The cover closes the gear chamber of a car window drive and carries the seal round its turning output. It stays on for life. Heights are from the housing's rim, outward positive.

- Housing, black PBT-GF30: mouth 60.2 mm across, rim 63.7 mm outside. The cover lands on a rib of the rim, 0.6 mm high, between 61.1 and 62.9 mm across.
- Output: a disc 44.8 mm across with its face at -0.6; a shoulder 19.6 mm across up to 0.9; a neck 17 mm across up to 4.4; a spline from 5, which must stay free.
- An O-ring 17 x 2 on the neck is to be squeezed by 10 to 25%, though the neck shifts by 0.08 mm.
- The seal must sit concentric with the mouth.
- Grease inside, running water outside, -40 to +85 °C. No gear load.
- 1,000,000 a year.

A joint for life between plastics needs no screws or gasket. I mould the cover in PBT-GF30, like the housing, in a grade that lets a laser through, and weld it to the rib, which sinks by 0.3 mm. The flange over the rib is only 1 mm thick, to pass the beam; the floor is 1.8 mm.

A spigot 2.6 mm high enters the mouth with 0.15 mm of play all round. Eight small ribs stand 0.04 mm proud of the mouth's radius and crush, which centres the seal.

The recess is 20.3 mm across, which squeezes the O-ring by 17.5%, or 13.5 to 21.5% as the neck shifts. A tapered lead-in, 1 mm long, lets the ring enter uncut. The nose ends at 4.8 before welding, short of the spline. Eight shallow ribs run across the outside. The mould fills from the nose, so the melt runs outward evenly and leaves the flange flat and round.

CAD program (CadQuery, mm):

```python
"""Gear cover, as before welding. The housing's rim is at z = -9, and outward is -z."""

import cadquery as cq

DRAFT = 1
WALL = 1.8
REGISTER_PLAY, CRUSH, CRUSH_D = 0.15, 0.04, 1.2  # a register is clear all round, and centred by ribs that crush
MOUTH = -9
SKIRT_R = 32
MOUTH_R = 30.1
PLAY = 0.2
NECK_D = 17
CORD_GAP = 1.65
CORD_ROOM = 2.7
CORD_TOP = -9.9
LEAD_IN = 1
LEAD_IN_W = 0.38
WELD_RIB = 0.6
WELD_FLANGE = 1
COVER_FACE = MOUTH - WELD_RIB
COVER_SPIGOT, COVER_RIBS, COVER_TOP, COVER_NOSE = 2.6, 8, -9.2, -13.8


def turned(*points):
    """The (radius, z) profile, revolved."""
    return cq.Workplane("XZ").polyline(points).close().revolve(360, (0, 0, 0), (0, 1, 0))


def crush_ribs(r, count, z0, z1):
    """Ribs that stand CRUSH proud of a seat of radius r."""
    return (
        cq.Workplane("XY", origin=(0, 0, z0))
        .polarArray(r + CRUSH - CRUSH_D / 2, 0, 360, count)
        .circle(CRUSH_D / 2)
        .extrude(z1 - z0, taper=DRAFT)
    )


gland, floor, lip = NECK_D / 2 + CORD_GAP, CORD_TOP - CORD_ROOM, NECK_D / 2 + PLAY
spigot, crown, under, flange = MOUTH_R - REGISTER_PLAY, COVER_FACE + COVER_SPIGOT, COVER_FACE - WALL, COVER_FACE - WELD_FLANGE

cover = turned(
    (gland + LEAD_IN_W, COVER_TOP), (gland + WALL, COVER_TOP), (gland + WALL + 0.4, COVER_FACE), (spigot - WALL, COVER_FACE), (spigot - WALL + 0.1, crown),
    (spigot - 0.4, crown), (spigot, crown - 0.8), (spigot, COVER_FACE), (SKIRT_R - 0.15, COVER_FACE), (SKIRT_R - 0.2, flange), (spigot, flange), (spigot - 0.8, under),
    (gland + WALL + 0.3, under), (gland + WALL, COVER_NOSE), (lip, COVER_NOSE), (lip, floor), (gland, floor), (gland, COVER_TOP - LEAD_IN),
)
cover = cover.union(crush_ribs(MOUTH_R, COVER_RIBS, COVER_FACE, crown - 0.9))

webs = (
    cq.Workplane("XY", origin=(0, 0, under))
    .polarArray((gland + spigot) / 2, 0, 360, COVER_RIBS)
    .rect(spigot - gland - 2, 1.2)
    .extrude(-1.2)
)

result = cover.union(webs)
```
